- A gear turns this shaft at 600 rpm, and it moves two discs on 1.5 mm orbits, half a turn apart. Three work in parallel in a robot joint and must stay in phase.
- Levels from the plane between the discs, minus toward the gear.
- Discs: 34 mm bores, running on 5 mm caged rollers from 0.1 to 11.9 on each side.
- Tapered bearings: 15 mm bore, from 13.5 to 24.5 on each side, load centre at 16.5. They go on from the ends. A 1.5 mm washer lies inside each.
- Gear: 32 teeth, hub from −30.5 to −38.5, removable. It must be in time however it is fitted.
- Room: −42 to 32.
- Peak loads: 12.9 kN on each disc seat, 9.4 kN on each bearing, 19 N m from the gear.
- 30,000 a year.

Rollers run straight on the eccentrics, so these need a hard skin over a tough core: 16MnCr5, forged, turned, carburised and ground. The 34 mm bore less two 5 mm rollers gives 24 mm eccentrics, offset 1.5 mm to opposite sides. A 20 mm waist joins them.

The journals are 15 mm with a rounded relief to 14.5 mm at the shoulder. There the bearing load bends the shaft by 9.4 kN × 4.5 mm, or 140 MPa.

A spline of 16 teeth takes the gear. With two gear teeth to each spline tooth, every position is in time. Its 14.8 mm tips let the bearing pass over, and two grooves take circlips beside the gear. The neck behind it is 11.1 mm, just under the spline's root, so the cutter runs out. It sees 70 MPa in torsion at peak.

A dot on the end marks the spline tooth from which the eccentrics are timed. Centre holes at both ends carry the shaft for grinding.

The part in CadQuery (millimetres):

```python
"""Crankshaft."""

from math import acos, cos, degrees, pi, radians, sin, tan
import cadquery as cq

EDGE = 0.3
LEAD_IN = 0.5
RELIEF_W, RELIEF_DEPTH = 1.5, 0.25  # run-out of the grinding wheel at a shoulder
THROW = 1.5
JOURNAL_D, JOURNAL_PRESS, CRANK_FRONT = 15, 0.01, 25
CENTRE_HOLE_D, CENTRE_PILOT_D, CENTRE_PILOT_DEPTH = 3.4, 1.6, 3.4  # DIN 332 A
END_RECESS_D, END_RECESS_DEPTH = 8.5, 0.2  # guards the front centre hole
ECCENTRIC_D, ECCENTRIC_FROM, ECCENTRIC_TO, WAIST_D = 24, 0.75, 12, 20
NECK_D, NECK_TO, CRANK_REAR = 11.1, -28, -41  # the spline's cutter runs out in the neck
SPLINE = dict(module=0.8, teeth=16, shift=0.25)  # two gear teeth to each tooth, so a gear is in time however it goes on
SPLINE_D = 14.8
SPLINE_ROOT_D = 15.1
SPLINE_PLAY = 0.01
MARK_D, MARK_DEPTH, MARK_R = 1.5, 1, 3.8  # dot at the spline tooth from which the eccentrics are timed
CLIP_PLAY = 0.1
SHAFT_CLIP_T, SHAFT_CLIP_GROOVE_D = 1, 14.3  # DIN 471 15
PRESSURE_ANGLE = 20
GEAR_HUB_W = 8
GEAR_FRONT = -30.5
SHAFT_GROOVES = (GEAR_FRONT, GEAR_FRONT - GEAR_HUB_W - SHAFT_CLIP_T - CLIP_PLAY)  # rear walls


def polar(radius, angle):
    return radius * cos(radians(angle)), radius * sin(radians(angle))


def toothed(level, tip_d, module, teeth, shift, backlash=0):
    """Outline of involute teeth, one of them on +x."""
    alpha = radians(PRESSURE_ANGLE)
    pitch_r, tip_r = module * teeth / 2, tip_d / 2
    base_r = pitch_r * cos(alpha)
    root_r = pitch_r - module * (1.25 - shift)
    thickness = module * (pi / 2 + 2 * shift * tan(alpha)) - backlash

    def half_angle(r):
        roll = acos(min(base_r / r, 1))
        return degrees(thickness / 2 / pitch_r + tan(alpha) - alpha - tan(roll) + roll)

    radii = [base_r + (tip_r - base_r) * (k / 4) ** 1.5 for k in range(5)]
    step = 360 / teeth
    outline = cq.Workplane("XY", origin=(0, 0, level)).moveTo(*polar(root_r, -half_angle(root_r)))
    for k in range(teeth):
        middle = k * step
        outline = (
            outline
            .lineTo(*polar(base_r, middle - half_angle(base_r)))
            .spline([polar(r, middle - half_angle(r)) for r in radii[1:]], includeCurrent=True)
            .threePointArc(polar(tip_r, middle), polar(tip_r, middle + half_angle(tip_r)))
            .spline([polar(r, middle + half_angle(r)) for r in radii[-2::-1]], includeCurrent=True)
            .lineTo(*polar(root_r, middle + half_angle(root_r)))
            .threePointArc(
                polar(root_r, middle + step / 2), polar(root_r, middle + step - half_angle(root_r)))
        )
    return outline.close()


journal_r, neck_r = (JOURNAL_D + JOURNAL_PRESS) / 2, NECK_D / 2

# Splined end with its two circlip grooves
blank = (
    cq.Workplane("XY", origin=(0, 0, CRANK_REAR))
    .circle(SPLINE_D / 2)
    .extrude(NECK_TO - CRANK_REAR)
    .faces("<Z").edges().chamfer(LEAD_IN)
)
crank = (
    toothed(CRANK_REAR, SPLINE_ROOT_D, **SPLINE, backlash=SPLINE_PLAY)
    .extrude(NECK_TO - CRANK_REAR)
    .intersect(blank)
)
for z in SHAFT_GROOVES:
    crank = crank.cut(
        cq.Workplane("XY", origin=(0, 0, z))
        .circle(SPLINE_D)
        .circle(SHAFT_CLIP_GROOVE_D / 2)
        .extrude(SHAFT_CLIP_T + CLIP_PLAY)
    )

# Neck, journals and waist
journals = (
    cq.Workplane("XZ")
    .moveTo(0, NECK_TO)
    .lineTo(neck_r, NECK_TO)
    .lineTo(neck_r, -CRANK_FRONT - RELIEF_W / 2)
    .tangentArcPoint((neck_r + RELIEF_W / 2, -CRANK_FRONT), relative=False)
    .lineTo(journal_r - EDGE, -CRANK_FRONT)
    .lineTo(journal_r, -CRANK_FRONT + EDGE)
    .lineTo(journal_r, CRANK_FRONT - EDGE)
    .lineTo(journal_r - EDGE, CRANK_FRONT)
    .lineTo(0, CRANK_FRONT)
    .close()
    .revolve(360, (0, 0, 0), (0, 1, 0))
)
waist = cq.Workplane("XY").circle(WAIST_D / 2).extrude(ECCENTRIC_FROM, both=True)
crank = crank.union(journals).union(waist)

# Opposed eccentrics, the rear one toward +x
for side, outer in ((-1, "<Z"), (1, ">Z")):
    crank = crank.union(
        cq.Workplane("XY", origin=(-side * THROW, 0, side * ECCENTRIC_FROM))
        .circle(ECCENTRIC_D / 2)
        .extrude(side * (ECCENTRIC_TO - ECCENTRIC_FROM))
        .faces(outer).edges().chamfer(LEAD_IN)
    )

# Rounded reliefs of the journals
for side in (-1, 1):
    crank = crank.cut(
        cq.Workplane("XZ")
        .pushPoints([(JOURNAL_D / 2 - RELIEF_DEPTH + RELIEF_W, side * (ECCENTRIC_TO + RELIEF_W / 2))])
        .slot2D(2 * RELIEF_W, RELIEF_W)
        .revolve(360, (0, 0, 0), (0, 1, 0))
    )

# Centre holes of 60 degrees, the front one in a shallow recess
front = cq.Workplane("XY", origin=(0, 0, CRANK_FRONT))
recess = cq.Workplane("XY", origin=(0, 0, CRANK_FRONT - END_RECESS_DEPTH))
rear = cq.Workplane(cq.Plane(origin=(0, 0, CRANK_REAR), xDir=(1, 0, 0), normal=(0, 0, -1)))
crank = (
    crank.copyWorkplane(front)
    .pushPoints([(0, 0)])
    .hole(END_RECESS_D, END_RECESS_DEPTH)
)
for end in (recess, rear):
    crank = (
        crank.copyWorkplane(end)
        .pushPoints([(0, 0)])
        .cskHole(CENTRE_PILOT_D, CENTRE_HOLE_D, 60, depth=CENTRE_PILOT_DEPTH)
    )

# Timing dot
crank = crank.copyWorkplane(rear).pushPoints([(MARK_R, 0)]).hole(MARK_D, MARK_DEPTH)

result = crank
```
